- Hides the sheet-metal bracket under a sampler's round vial tray, and keeps spilled liquid from the drive and board in the bracket's opening.
- Datum: the tray's axis and the bracket's top face; x points to the injector.
- Bracket: x -92 to 164, y ±125 mm. Its opening is x -66 to 136, y ±57 and must stay free. Nuts stand up at x -40 and 115, y ±79.
- Tray: 318 mm across, its rim 2.5 mm above the bracket; four screws rise through the bracket at x ±72, y ±90. Inside the rim it is hollow, with 8 mm free above the bracket; only ribs and screw bosses come down to the rim's level, and they keep 3 mm from the opening and 14 mm from the nuts.
- A controller's roof lies 26.5 mm below the bracket's top, up to x = 110, and the bracket's cheeks stand on it. Beyond that the cheeks reach down 49.5 mm.
- Two metal uprights, 16 mm wide, start at x = 164, y ±110, and end 6.5 mm below the bracket's top. They rise from a deck 38.5 mm below the bracket's top, which also starts at x = 164. A tower stands on the deck, its nearest corner at x = 168.7, y = -19.
- A cable leaves the rear cheek at x = 85, 17 mm down.
- Wiped daily. 3,000 a year.

The tray's own four screws can hold this cover, so it needs no fastening. Its 2.5 mm top lies clamped between bracket and tray and fills the gap exactly.

It is one PC-ABS moulding, 298 x 262 mm, open below. The skirt passes the bracket's cheeks with 3 to 3.5 mm on each side. Over the controller it ends 2 mm above the roof; a skirt that ended 18 mm above it would leave 18 of the cheeks' 26.5 mm in sight. A slot at x = 85 in the rear, open below, lets the cable out. It is 20 mm wide at the top and 22 mm at the foot, and ends 20 mm above the roof, so that the cable's grommet, 18 mm across, goes in from behind with 1.5 mm to spare above and at the sides, and 0.5 mm over the roof. The slope towards the injector begins at x = 112; from x = 100 it would strike the roof's edge. Towards the injector its sides drop to 49.5 mm to cover the cheeks. The end wall stops at 36.5 mm, 2 mm above the deck, and two notches, 18.5 mm wide at the foot and 17.5 mm at the top, let the uprights in.

Round the opening stands a lip 2 mm high, to hold liquid that runs along the top off the electronics. Four 7.5 mm holes clear the nuts, which would otherwise hold the cover off the bracket. These holes lie outside the lip, and liquid could run down a plain hole and creep between cover and bracket to the opening, 18 mm away. So each hole has a rim of its own, 2 mm high and 1.6 mm thick.

The part in build123d (millimetres):

```python
"""Bracket cover. x and y start at the tray's axis; z is the height above the bench, and the bracket's top face lies at z = 150.5. Only TRAY_X and BOX_X count from the sampler's own origin."""

from build123d import *

WALL = 2.5
RIB = 1.6
DRAFT = 1
FINE_DRAFT = 0.6
M3_CLEAR = 3.4
TRAY_X = -249
TRAY_Z0 = 153
TRAY_SCREWS = [(x, y) for x in (-72, 72) for y in (-90, 90)]
BRACKET_X1 = 164
WELL = (-66, 136, -57, 57)
UPSTAND_YS = (-110, 110)
UPSTAND_W = 16
UPSTAND_Z = 144
PLINTH_X0, PLINTH_X1, PLINTH_HALF, PLINTH_Z0, PLINTH_DROP = -131, 167.5, 131, 126, 101
CABLE_X, CABLE_SLOT_W, CABLE_SLOT_Z = 85, 20, 144
PAN_SCREWS = [(x, y) for x in (-40, 115) for y in (-79, 79)]
SHELF_Z1 = 112
BOX_X = -296.5
BOX_W = 315
WAYS = {"x": Vector(1, 0, 0), "y": Vector(0, 1, 0), "z": Vector(0, 0, 1)}
PLANES = {"x": Plane.YZ, "y": Plane.XZ, "z": Plane.XY}


def outline(*corners):
    """A closed outline through (u, v) or (u, v, corner radius)."""
    points = [c[:2] for c in corners]
    area = sum(a[0] * b[1] - a[1] * b[0] for a, b in zip(points, points[1:] + points[:1]))
    with BuildSketch() as sketch:
        Polygon(*(points if area > 0 else points[::-1]), align=None)
        for u, v, r in (c for c in corners if len(c) == 3 and c[2]):
            fillet(sketch.vertices().sort_by_distance((u, v, 0))[0], r)
    return sketch.sketch


def rect(u0, u1, v0, v1, r=0):
    return outline((u0, v0, r), (u1, v0, r), (u1, v1, r), (u0, v1, r))


def rects(w, h, centres, r=0):
    with BuildSketch() as sketch:
        with Locations(*centres):
            RectangleRounded(w, h, r) if r else Rectangle(w, h)
    return sketch.sketch


def discs(d, centres=((0, 0),)):
    with BuildSketch() as sketch:
        with Locations(*centres):
            Circle(d / 2)
    return sketch.sketch


def pad(sketch, axis, start, end, draft=0, mode=Mode.ADD):
    """Extrudes a sketch along an axis; it is true at start and narrows by the draft. Its (u, v) are the two other axes."""
    placed = Pos(WAYS[axis] * start) * PLANES[axis].location * sketch
    return extrude(placed.faces(), abs(end - start), dir=WAYS[axis] * (end - start), taper=draft, mode=mode)


def cut(sketch, axis, start, end, draft=0):
    return pad(sketch, axis, start, end, draft, Mode.SUBTRACT)


def edges_at(part, axis, level):
    """The edges that lie in the plane at that level."""
    return ShapeList(e for e in part.edges() if all(abs((e @ t).dot(WAYS[axis]) - level) < 1e-4 for t in (0, 0.4, 1)))


def grown(extent, by):
    u0, u1, v0, v1 = extent
    return u0 - by, u1 + by, v0 - by, v1 + by


BRACKET_Z1 = TRAY_Z0 - WALL
BOX_EDGE = BOX_X + BOX_W / 2 - TRAY_X


def plinth_outline(inset):
    x0, half, lean = PLINTH_X0 + inset, PLINTH_HALF - inset, inset / 3
    return outline((x0, -92 + lean, 6), (x0 + 30 - 2 * lean, -half, 6), (PLINTH_X1 - inset, -half, 4 - inset), (PLINTH_X1 - inset, half, 4 - inset), (x0 + 30 - 2 * lean, half, 6), (x0, 92 - lean, 6))


def plinth_underside():
    """What lies under the skirt's edge, from the front: the cheeks reach down beside the controller."""
    return outline((-200, 50), (-200, PLINTH_Z0), (BOX_EDGE + 2, PLINTH_Z0), (BRACKET_X1 - 16, PLINTH_DROP),
                   (BRACKET_X1 - 1, PLINTH_DROP), (BRACKET_X1, SHELF_Z1 + 2), (240, SHELF_Z1 + 2), (240, 50))


def cable_slot():
    """It passes the cable's grommet, and widens downward to free the mould; as (x, z)."""
    half = CABLE_SLOT_W / 2
    return outline((CABLE_X - half - 1, PLINTH_Z0 - 1), (CABLE_X - half, CABLE_SLOT_Z, 3), (CABLE_X + half, CABLE_SLOT_Z, 3), (CABLE_X + half + 1, PLINTH_Z0 - 1))


def upstand_notches():
    return rects(12, UPSTAND_W + 3, [(PLINTH_X1, y) for y in UPSTAND_YS])


with BuildPart() as cover:
    pad(plinth_outline(0), "z", PLINTH_DROP, TRAY_Z0, FINE_DRAFT)
    fillet(edges_at(cover, "z", TRAY_Z0), 1.5)
    cut(plinth_outline(WALL), "z", PLINTH_DROP, BRACKET_Z1, FINE_DRAFT)
    cut(plinth_underside(), "y", -140, 140)
    cut(cable_slot(), "y", 0, 140)  # in the rear only
    cut(upstand_notches(), "z", PLINTH_DROP, UPSTAND_Z + 1, DRAFT)
    pad(rect(*grown(WELL, RIB), 6 + RIB) + discs(7.5 + 2 * RIB, PAN_SCREWS), "z", TRAY_Z0, TRAY_Z0 + 2)  # this lip and the nut holes' rims keep drips from the board
    cut(rect(*WELL, 6) + discs(M3_CLEAR, TRAY_SCREWS) + discs(7.5, PAN_SCREWS), "z", BRACKET_Z1, TRAY_Z0 + 2)

result = cover.part
```
